This part joins a blood analyzer's sampling probe to the carrier that raises and lowers it. From the lead screw's axis on the carrier's end face (mm), two M3 screws come through the carrier at (20, 0) and (20, −15.5), while the probe hangs parallel to the screw at (0, 49); the screw's nut, 10.2 mm across, stands 2 mm above the face and must stay free. The probe has a welded collar, 3.16 mm in diameter with a 5 mm shoulder, and has to come back to the same height after being changed; its tip may be pushed with 10 N, a hose must be tied along the way, and 2,000 are needed a year.

A flat plate does this job, because carrier face and probe are square to each other. It is laser-cut from 6 mm 6061-T6; the holes follow in a drilling jig.

The outline runs straight past the nut at x 15 to 26, then slants across to the probe. At the first screw hole, 8 mm of width carries 10 N x 49 mm, about 10 MPa. Treated as a 7 mm wide bar over the whole reach, the arm bends about 0.05 mm.

The probe's collar fits a reamed 3.2 mm hole and its shoulder stops against the plate, so a new probe comes to the same height. An M2 set screw at half the thickness presses on the collar and can't crush the thin tube. A third M3 thread on the slanting part holds the hose tie.

The part in FreeCAD (millimetres):

```python
"""Probe arm.

The lead screw's axis is at x = 27, y = 0. The carrier's end face is z = 0;
+z (UP) points out of that face, which is down in the machine.
"""

import FreeCAD as App
import Part
from FreeCAD import Vector

RIGHT = Vector(1, 0, 0)
UP = Vector(0, 0, 1)

SCREW_X = 27
WING = (14, 24, 19, 2)
PLUNGER_X = 47
PLUNGER_Y = 15.5
REACH = 49
ARM = 6
PROBE_COLLAR = (3.2, 5, 1)
ARM_TIE = Vector(34, 30, 0)
PROBE_SET = Vector(SCREW_X + 4.5, REACH, ARM / 2)


def rod(d, z0, z1, place, way=UP):
    return Part.makeCylinder(d / 2, z1 - z0, place + way * z0, way)


# corners (x, y, radius)
ARM_OUTLINE = [
    (42, -WING[2], 2),
    (53, -WING[2], 2),
    (53, 14, 4),
    (SCREW_X + 4.5, 40, 6),
    (SCREW_X + 4.5, REACH + 3.5, 1),
    (SCREW_X - 2.5, REACH + 3.5, 1),
    (SCREW_X - 2.5, 34, 4),
    (42, 14, 6),
]

points = [Vector(x, y, 0) for x, y, r in ARM_OUTLINE]
arm = Part.Face(Part.makePolygon(points + points[:1])).extrude(UP * ARM)
for x, y, r in ARM_OUTLINE:
    middle = Vector(x, y, ARM / 2)
    corner = [e for e in arm.Edges if e.CenterOfMass.distanceToPoint(middle) < 0.001]
    arm = arm.makeFillet(r, corner)

holes = [rod(3, 0, ARM, p) for p in (Vector(PLUNGER_X, 0, 0), Vector(PLUNGER_X, -PLUNGER_Y, 0), ARM_TIE)]
holes.append(rod(PROBE_COLLAR[0], 0, ARM, Vector(SCREW_X, REACH, 0)))
holes.append(rod(2, -4.5, 0, PROBE_SET, RIGHT))
for hole in holes:
    arm = arm.cut(hole)

result = arm.removeSplitter()
Part.show(result)
```
